- The middle of a robot's ankle: it lets the foot pitch and roll about two axes that meet in one point.
- Datum: that point; x forward, y sideways, z up.
- The shin's fork has cheeks from y = ±14 to ±23. The foot's bracket has cheeks from x = ±14 to ±23.
- Four 10 mm steel pins, held fast in this part, turn in bushes in those cheeks. Their inner ends stop 6 mm from the centre.
- Travel: 57° toes up, 20° toes down, 20° to each side.
- Worst load: 3 kN down through the joint, the weight in a stumble plus the pull of the heel's rods.
- Indoor floors, with knocks.
- 200 needed a year.

Each pair of pins shares 3 kN, so 1.5 kN reaches this part at each pin, through only 7.5 mm of hold. I choose heat-treated 42CrMo4, which keeps its grip on a pressed pin under repeated knocks.

The block is 27 mm square, leaving 0.5 mm to each cheek, and 20 mm high, so 5 mm of steel stands above and below the bores. The four edges along y are rounded by 3 mm.

Each bore is 9.97 mm and runs right through, reamed in one set-up, so opposite pins line up. Lead-ins at both ends start the pins straight. Both axes lie in one plane, which the pins allow because they stop short of the centre.

CAD program (CadQuery, mm):

```python
"""Ankle cross."""

import cadquery as cq

GRIP = 0.03  # interference on a diameter that is pressed
LEAD = 0.4  # lead-in of bores and spigots

FORK_IN = 14
ANKLE_PIN = 10
CROSS = FORK_IN - 0.5


def led_through(d, start, end):
    """A seat along y that passes right through, with a lead-in at both ends."""
    r = d / 2
    return (
        cq.Workplane("XY")
        .polyline([
            (0, start),
            (r + LEAD, start),
            (r, start + LEAD),
            (r, end - LEAD),
            (r + LEAD, end),
            (0, end),
        ])
        .close()
        .revolve(360, (0, 0, 0), (0, 1, 0))
    )


# each pair of pins shares a bore
bore = led_through(ANKLE_PIN - GRIP, -CROSS, CROSS)

cross = (
    cq.Workplane("XY")
    .box(2 * CROSS, 2 * CROSS, 20)
    .edges("|Y")
    .fillet(3)
    .cut(bore.rotate((0, 0, 0), (0, 0, 1), 90))
    .cut(bore)
)

result = cross
```
